At each shoulder of a delivery robot a plastic pod covers a small lidar. We need the part that carries both, 4,000 a year.

Datum: robot centre, floor level, x outward. The frame's top plate has its upper face at z 913, with M4 nuts at x 169, y ±18. The body shell stands between plate and pod, with its outer face at about x 213; its opening is 56 mm wide and runs from z 904.5 to 927.5.

The pod's two screw bosses end at x 217, at y ±19, z 872. The lidar's 38 mm square base sits on the same plane, centred at z 833, with M3 threads at y ±14. All these screws come from the robot's side. The pod's floor is at z 798 inside.

Worst load: a door frame catches the pod with 100 N along y, at x 247, z 877.

Pod and lidar share one plane at x 217, so one flat leg can carry both and keep the lidar in line with its window. A second leg must pass through the shell to the top plate. That makes an angle, laser cut and bent from 2 mm galvanised steel.

It is 52 mm wide, 2 mm clear of the shell's opening on each side. The upper leg lies on the plate with two 5 mm holes. The other hangs 102 mm down to z 813, with 5 mm holes for the pod and 3.4 mm holes for the lidar.

The door frame's 100 N acts 78 mm outboard of the fixing screws: 7.8 N m over their 36 mm spacing, or 217 N each. It also twists the hanging leg with 3.1 N m, about 45 MPa, and, acting 37 mm below the upper leg, twists that one with 3.7 N m, about 53 MPa. Galvanised steel yields in shear at about 80 MPa or more, so 2 mm is enough.

The part in build123d (millimetres):

```python
"""Pod bracket."""

import math
from build123d import *

X = Vector(1, 0, 0)
Z = Vector(0, 0, 1)


def corners(x, y, about=(0, 0)):
    return [(about[0] + i * x, about[1] + j * y) for j in (1, -1) for i in (1, -1)]


def pair(x, y, about=(0, 0)):
    return [(about[0] + i * x, about[1] + y) for i in (1, -1)]


def polar(length, degrees):
    return Vector(length, 0).rotate(Axis.Z, degrees)


def slope(degrees):
    return math.tan(math.radians(degrees))


SHEET_T = 2
CLEAR = {2: 2.4, 3: 3.4, 4: 4.5, 6: 6.6}
POD_Z = 795
POD_WINDOW_AT = (234, 833)
POD_SEAT_X, POD_SCREWS, POD_NECK = 217, pair(19, 872), 52
SIDE_LIDAR_SCREWS = pair(14, POD_WINDOW_AT[1])
UPRIGHT_X = 169
CABIN_FLARE = 7
CABINS = LOWER, UPPER = (381, 250), (698, 180)  # floor and clear height
EAR_RISE, PLATE_RISE = 9.5, 16.5  # from a doorway's top to the top of its door's hinge bracket, and from there to the underside of the plate above


def doorway_top(cabin):
    return cabin[0] + cabin[1] + CABIN_FLARE


def ear_z(cabin):
    return doorway_top(cabin) + EAR_RISE


DRIVE_Z, TOP_Z = (ear_z(cabin) + PLATE_RISE for cabin in CABINS)
HEAD_Z = TOP_Z + SHEET_T


def rod(d, start, along, length):
    return Solid.make_cylinder(d / 2, length, Plane(start, z_dir=along))


def flange(corner, out, up, width, height, root=None, t=SHEET_T, angle=90):
    """A bend of radius one thickness, with its leg; corner is the middle of its outer edge."""
    root, tip, inside = root or 4 * t, polar(height, angle), (-t * slope(angle / 2), t)
    with BuildPart() as bent:
        with BuildSketch(Plane(corner, x_dir=out, z_dir=out.cross(up))) as section:
            Polygon((-root, 0), (0, 0), tip, tip + polar(t, angle + 90), inside, (-root, t), align=None)
            for point, radius in (((0, 0), 2 * t), (inside, t)):
                fillet(section.vertices().sort_by_distance(point)[0], radius)
        extrude(amount=width / 2, both=True)
    return bent.part


POD_BRACKET_SCREWS = corners(UPRIGHT_X, 18)

top = HEAD_Z + SHEET_T
with BuildPart() as bracket:
    add(flange((POD_SEAT_X, 0, top), X, -Z, POD_NECK, top - POD_Z - 18, root=POD_SEAT_X - UPRIGHT_X + 9))
    add([rod(5, (x, y, top), -Z, SHEET_T) for x, y in POD_BRACKET_SCREWS if x > 0], mode=Mode.SUBTRACT)
    for points, d in ((POD_SCREWS, 5), (SIDE_LIDAR_SCREWS, CLEAR[3])):
        add([rod(d, (POD_SEAT_X, y, z), -X, SHEET_T) for y, z in points], mode=Mode.SUBTRACT)

result = bracket.part
```
